- Upper plate of a low mobile robot's chassis; it carries the mechanism that lifts 600 kg.
- Datum: centre of the robot, x across, y rearward. Covers and lidars sit on its top face, 165 mm above the floor.
- Four bearing blocks at (±85, −200) and (±85, 100), feet 20 × 108. Worst block: 3 kN down, 3.4 kN lengthwise.
- Four lift guides at (±66.5, −72) and (±118, 216), feet 36 × 62, the long side lengthwise on the front pair and across on the rear pair, each with a 26.5 mm collar passing down. All eight feet need one common plane.
- Cranks and tracks, with their pins and studs, dip through at x = ±98 to ±145, from 37 ahead of each shaft line (y = −200, 100) to 86 behind; rods join them at ±101 to ±109.
- Levers and actuator work between x = ±57. Electrical parts on the floor go in the same way.
- Lidars, 54 mm, at (−168, −300) and (168, 300). Push buttons, 19 mm, reach down from the covers at (168, −300) and (−168, 300).
- Under it hang four rubber buffers with M6 studs, at (±161, −253) and (±161, 36), and two gas springs, held by M6 screws from above, at (±128, 317). Camera leads pass through 18 mm grommets at (±107, −259).
- Covers leave ±224 by ±364, corners clipped.
- 800 yearly.

This is mostly a plate of openings, so I laser-cut it from 6 mm S355. It measures 428 × 710 mm, with clipped corners under the covers.

Welding the chassis will pull the plate out of flat, and the lift needs its eight feet in one plane. The seats are therefore milled 0.5 mm deep after welding, which leaves 5.5 mm for the M6 threads. Their 10.5 mm corners suit a 20 mm cutter. An 8 mm dowel hole under each bearing block takes the lengthwise thrust, so the screws don't have to.

Each side has one long slot for both cranks, narrowed to 17.5 mm between them where only the rod passes. The centre well is 120 mm wide at the levers and 86 mm behind, and runs on to y = 225 as the way in for the parts on the floor. Guide holes are 28 mm, lidar and button holes 55 mm. Threads are cut after welding too, and the dowel holes drilled and reamed to 8 H7, as the dowels are pressed in.

The model, in build123d:

```python
"""Top plate; z = 0 is its underside, 159 mm above the floor."""

import math
from build123d import *

SEAM_Y = 260
END_SCREWS = [(-200, -272), (-100, -343), (100, -343), (200, -272)]
SIDE_SCREW_X, SIDE_SCREW_YS = 182, (-220, -20, 220)
LIDAR_X = 168
LIDAR_Y = 300
LIDAR_D = 54
LIDAR_PCD = 62
FOOT_SCREW_X = 165
FOOT_SCREW_YS = (-170, -55, 55, 170)
TOP_Z = 165
TOP_T = 6
TOP_UNDER = TOP_Z - TOP_T
SEAT_Z, BLOCK_SEAT, GUIDE_SEAT, SEAT_R = TOP_Z - 0.5, (28, 116), (66, 38), 10.5  # milled in one plane after welding
STRUT_YS = (-253, 53)
TOP_X, TOP_Y, WELL_X, LEVER_WELL_X = 192, 355, 43, 60  # top plate and its openings
SLOT_IN, SLOT_ROD, SLOT_OUT = 95.5, 113, 148
TOP_GROMMET_D = 18
TOP_GROMMETS = [(-107, -259), (107, -259)]
ARM_X = 155
ARM_T = 12
CASTOR_Y = 295
BUFFER_YS = (STRUT_YS[0], 36)
BUFFERS = [(s * (ARM_X + ARM_T / 2), y) for s in (1, -1) for y in BUFFER_YS]
SPRINGS = [(s * 128, CASTOR_Y + 22) for s in (1, -1)]
SHAFT_YS = (-200, 100)
LINK_T = 20
SLEEVE_L = 20
LEVER_X = 37
BEARING_X = LEVER_X + LINK_T + SLEEVE_L
BLOCK_T = 20
BLOCK_SCREWS = 90
DOWEL_D = 8
GUIDES = [(s * x, y, turn) for s in (1, -1) for x, y, turn in ((66.5, -72, 90), (118, 216, 0))]
GUIDE_SCREWS = 48
CLAMP_SCREW = 12
LIFT_CLAMPS = [(-76, 70), (66, 98)]
CLEAR = {3: 3.4, 4: 4.5, 5: 5.5, 6: 6.6, 8: 9}
CUT = Mode.SUBTRACT


def window(x0, x1, y0, y1, r=3):
    with Locations(((x0 + x1) / 2, (y0 + y1) / 2)):
        RectangleRounded(abs(x1 - x0), abs(y1 - y0), r, mode=CUT)


def circles(places, d):
    with Locations(*places):
        Circle(d / 2, mode=CUT)


def ring_of(pcd, count, start=0):
    return [(pcd / 2 * math.cos(a := math.radians(start + 360 * k / count)), pcd / 2 * math.sin(a)) for k in range(count)]


def both_sides(points):
    """An outline from its half at +x, given from -y to +y."""
    return [*points, *((-x, y) for x, y in reversed(points))]


def outline(points, radii=0):
    """A sketch through corners, rounded all alike or each by its own radius."""
    radii = radii if isinstance(radii, list) else [radii] * len(points)
    area = sum(a[0] * b[1] - b[0] * a[1] for a, b in zip(points, points[1:] + points[:1]))
    with BuildSketch() as sketch:
        Polygon(*(points if area > 0 else points[::-1]), align=None)
        for point, r in zip(points, radii):
            if r:
                fillet(sketch.vertices().sort_by_distance((*point, 0))[0], r)
    return sketch.sketch


BLOCK_X = BEARING_X + 18 - BLOCK_T / 2
BLOCKS = [(s * BLOCK_X, y) for y in SHAFT_YS for s in (1, -1)]
BLOCK_HOLES = [(x, y + k * BLOCK_SCREWS / 2) for x, y in BLOCKS for k in (-1, 1)]
GUIDE_HOLES = [(x + u, y + v) for x, y, turn in GUIDES for u, v in ring_of(GUIDE_SCREWS, 2, turn)]
COVER_SCREWS = [*END_SCREWS, *((-x, -y) for x, y in END_SCREWS), *((s * SIDE_SCREW_X, y) for s in (1, -1) for y in SIDE_SCREW_YS)]
FOOT_SCREWS = [(s * FOOT_SCREW_X, y) for s in (1, -1) for y in FOOT_SCREW_YS]
LIDARS = [(-LIDAR_X, -LIDAR_Y), (LIDAR_X, LIDAR_Y)]
LIDAR_SCREWS = [(x + u, y + v) for x, y in LIDARS for u, v in ring_of(LIDAR_PCD, 4)]


def lift_seats():
    """Under the bearing blocks and the guides, in the top plate's coordinates."""
    with BuildSketch(Plane.XY.offset(SEAT_Z - TOP_UNDER)) as seats:
        with Locations(*BLOCKS):
            RectangleRounded(*BLOCK_SEAT, SEAT_R)
        with Locations(*[Location((x, y, 0), (0, 0, turn)) for x, y, turn in GUIDES]):
            RectangleRounded(*GUIDE_SEAT, SEAT_R)
    return seats.sketch


wing = [(TOP_X, SEAM_Y - 10), (214, SEAM_Y + 8), (214, 303), (155, TOP_Y)]
front, rear = SHAFT_YS
slot = [(SLOT_IN, front - 43), (SLOT_OUT, front - 43), (SLOT_OUT, front + 92), (SLOT_ROD, front + 92), (SLOT_ROD, rear - 43), (SLOT_OUT, rear - 43), (SLOT_OUT, rear + 92), (SLOT_IN, rear + 92)]
with BuildPart() as plate:
    with BuildSketch():
        add(outline(both_sides([*((x, -y) for x, y in reversed(wing)), *wing]), 8))
        add(outline(both_sides([(LEVER_WELL_X, front - 58), (LEVER_WELL_X, front + 52), (WELL_X, front + 52), (WELL_X, 225)]), 4), mode=CUT)  # levers and actuator
        for s in (1, -1):
            add(outline([(s * x, y) for x, y in slot], 4), mode=CUT)  # cranks and tie rod
            window(s * 122, s * 150, -96, 42, 6)
        window(-118, 118, -330, -288, 10)
        window(-62, 62, 288, 332, 10)
        circles([*LIDARS, (LIDAR_X, -LIDAR_Y), (-LIDAR_X, LIDAR_Y)], LIDAR_D + 1)
        circles([(x, y) for x, y, _ in GUIDES], 28)
        circles(TOP_GROMMETS, TOP_GROMMET_D)
        circles(SPRINGS, CLEAR[6])
        for places, d in ((BLOCKS, DOWEL_D), (BLOCK_HOLES, 6), (GUIDE_HOLES, 6), (BUFFERS, 6), (COVER_SCREWS, 4), (FOOT_SCREWS, 4), (LIDAR_SCREWS, 3)):
            circles(places, d)
        circles([(x - math.copysign(CLAMP_SCREW, x), y) for x, y in LIFT_CLAMPS], 4)
    extrude(amount=TOP_T)
    extrude(lift_seats(), TOP_T, mode=CUT)

result = plate.part
```
